The turret of a small toy excavator is turned by this gear and also held down by it, since it runs just under a fixed bar. Heights are below that bar's underside. The gear sits on the turret's 3 mm steel shaft, which has a knurl of 3.05 mm from 0.6 to 6.1 mm down and enters from the bar's side. A 10-tooth pinion, module 0.5, 20 degrees, with a profile shift of 0.3, drives it 5:1 at 15.15 mm between centres; its teeth lie from 0.2 to 4.7 mm down. Directly under the pinion, on the same shaft, is a wheel of 20 mm diameter and 2 mm thickness. The drive gives up to 0.15 N m, and a child who lifts the toy by its turret hangs about 2 N on the gear. 20,000 a year.

A ratio of 5:1 on a 10-tooth pinion means 50 teeth, with a 25 mm pitch circle. The tooth force is 0.149 N m / 12.5 mm = 12 N. A 4 mm face carries it at about 15 MPa, and the toothed rim ends 0.5 mm above the wheel under the pinion.

The flat side faces the bar with 0.2 mm of play, so it serves as the bearing face when the toy is lifted. Behind it the web is 2 mm thick, and the rim is 1.4 mm thick under the tooth roots. The recess between rim and hub keeps the walls even, so the moulded teeth stay round.

The hub is 7 mm across and makes the bore 6.3 mm long, enough to cover the whole knurl. It clears the neighbouring wheel by about 1.6 mm. The bore is 2.9 mm, with a lead-in on the flat side, where the shaft enters.

Acetal runs dry and holds a press fit. The gate lies round the bore on the hub's free end.

CAD program (CadQuery, mm):

```python
"""Slew gear. Its flat side is on z = 0, 0.2 mm under the bar, and z points down from there."""

from math import acos, cos, degrees, pi, radians, sin, tan
import cadquery as cq

SLEW_D = 3
KNURL_GRIP = 0.1
LEAD_IN = 0.3
DRAFT = 0.6  # degrees, on the hub
MODULE = 0.5
PRESSURE_ANGLE = 20
TOOTH_THINNING = 0.06
GEAR_Z = 50
FACE = 2
OUTPUT_FACE = 4
OUTPUT_HUB_L = 2.3
OUTPUT_RIM = 1.4
SLEW_HUB_D = 7
LEAD = pi * MODULE


def polar(length, angle):
    return (length * cos(radians(angle)), length * sin(radians(angle)))


def spur(count, height):
    """An involute spur gear, with a tooth on x."""
    pitch = MODULE * count / 2
    base, tip, root = pitch * cos(radians(PRESSURE_ANGLE)), pitch + MODULE, pitch - 1.25 * MODULE
    thickness = LEAD / 2 - TOOTH_THINNING
    involute = lambda r: tan(acos(min(base / r, 1))) - acos(min(base / r, 1))
    flank = lambda r, side: polar(r, side * degrees(thickness / (2 * pitch) + involute(pitch) - involute(r)))
    start = max(base, root - 0.1)
    tooth = (
        cq.Workplane("XY")
        .moveTo(*flank(start, -1))
        .threePointArc(flank((start + tip) / 2, -1), flank(tip, -1))
        .threePointArc((tip, 0), flank(tip, 1))
        .threePointArc(flank((start + tip) / 2, 1), flank(start, 1))
        .close()
        .extrude(height)
        .val()
    )
    return (
        cq.Workplane("XY")
        .circle(root)
        .extrude(height)
        .polarArray(0, 0, 360, count)
        .eachpoint(lambda loc: tooth.moved(loc), combine=True)
    )


shaft_d = SLEW_D
hub_d = SLEW_HUB_D

recess = (
    cq.Workplane("XY", origin=(0, 0, FACE))
    .circle(MODULE * (GEAR_Z / 2 - 1.25) - OUTPUT_RIM)
    .extrude(OUTPUT_FACE)
)
hub = (
    cq.Workplane("XY", origin=(0, 0, FACE))
    .circle(hub_d / 2)
    .extrude(OUTPUT_FACE - FACE + OUTPUT_HUB_L, taper=DRAFT)
)

gear = (
    spur(GEAR_Z, OUTPUT_FACE)
    .cut(recess)
    .union(hub)
    .faces("<Z")
    .workplane(origin=(0, 0, 0))
    .hole(shaft_d - KNURL_GRIP)
    .faces("<Z")
    .edges(cq.selectors.RadiusNthSelector(0))
    .chamfer(LEAD_IN)
)

result = gear
```
